A patient's hand control has seven push buttons behind round openings in its front shell. This part covers them all and keeps cleaning fluid out. The datum is the stop button; x runs toward the display.

- Openings: 12.7 mm across, one at (0, 0) and six at x = −18, −35 and −52 mm, each 11 mm to both sides.
- Two raised guards flank the stop button from x = −7 to 17 mm, with inner faces 12 mm from the centreline.
- The flat face runs from x = −72 to 19 mm and is 68 mm wide.
- Buttons are pressed through it, thousands of times.
- It carries the legends.
- Wiped daily with disinfectant; 1,200 a year.

One sheet over all the openings leaves a single outer edge to seal. I choose self-adhesive PET film, 0.2 mm thick: it bends enough to pass on a button's stroke, takes print and stands up to disinfectant.

Over the six buttons it is 54 mm wide, which leaves almost 10 mm of glued border along both sides. At x = −8 mm it steps in to 22 mm, so that it passes between the guards with 1 mm to spare on each side. Beside the stop button the glued land is then 4.7 mm, and 5.7 mm beyond it, where the film ends at x = 12 mm.

All corners are rounded, because a sharp corner is where a film starts to lift when wiped.

A steel-rule die cuts the outline. It is cheap enough for 1,200 a year and cuts film and backing in one stroke.

The model, in OpenSCAD:

```openscad
// Key film. The centre of the stop button lies at x = 118, y = 0 here; the glued face is z = 0.

$fn = 96;

KEY_FILM_T = 0.2;
GUARD_XS = [111, 135];

function xy(p) = [p[0], p[1]];
function unit(v) = v / norm(v);

// The arc that rounds corner b between its neighbours a and c.
function corner_arc(a, b, c) =
    let (
        u = unit(xy(b) - xy(a)),
        v = unit(xy(c) - xy(b)),
        r = b[2],
        turn = atan2(cross(u, v), u * v),
        side = sign(turn),
        heading = atan2(u[1], u[0]),
        start = xy(b) - u * r * tan(abs(turn) / 2),
        centre = start + side * r * [-u[1], u[0]],
        steps = ceil($fn * abs(turn) / 360)
    )
    [for (i = [0:steps])
        let (t = heading + turn * i / steps)
        centre + side * r * [sin(t), -cos(t)]];

// A polygon from rows of x, y and corner radius.
module rounded(corners) {
    n = len(corners);
    polygon([
        for (i = [0:n - 1])
            each corner_arc(corners[(i + n - 1) % n], corners[i], corners[(i + 1) % n])
    ]);
}

function both_sides(half) =
    concat(half, [for (i = [len(half) - 1:-1:0]) [half[i][0], -half[i][1], half[i][2]]]);

thickness = KEY_FILM_T;

linear_extrude(height = thickness)
    rounded(both_sides([
        [54, 27, 6],
        [GUARD_XS[0] - 1, 27, 3],
        [GUARD_XS[0] - 1, 11, 1],
        [130, 11, 4]
    ]));
```
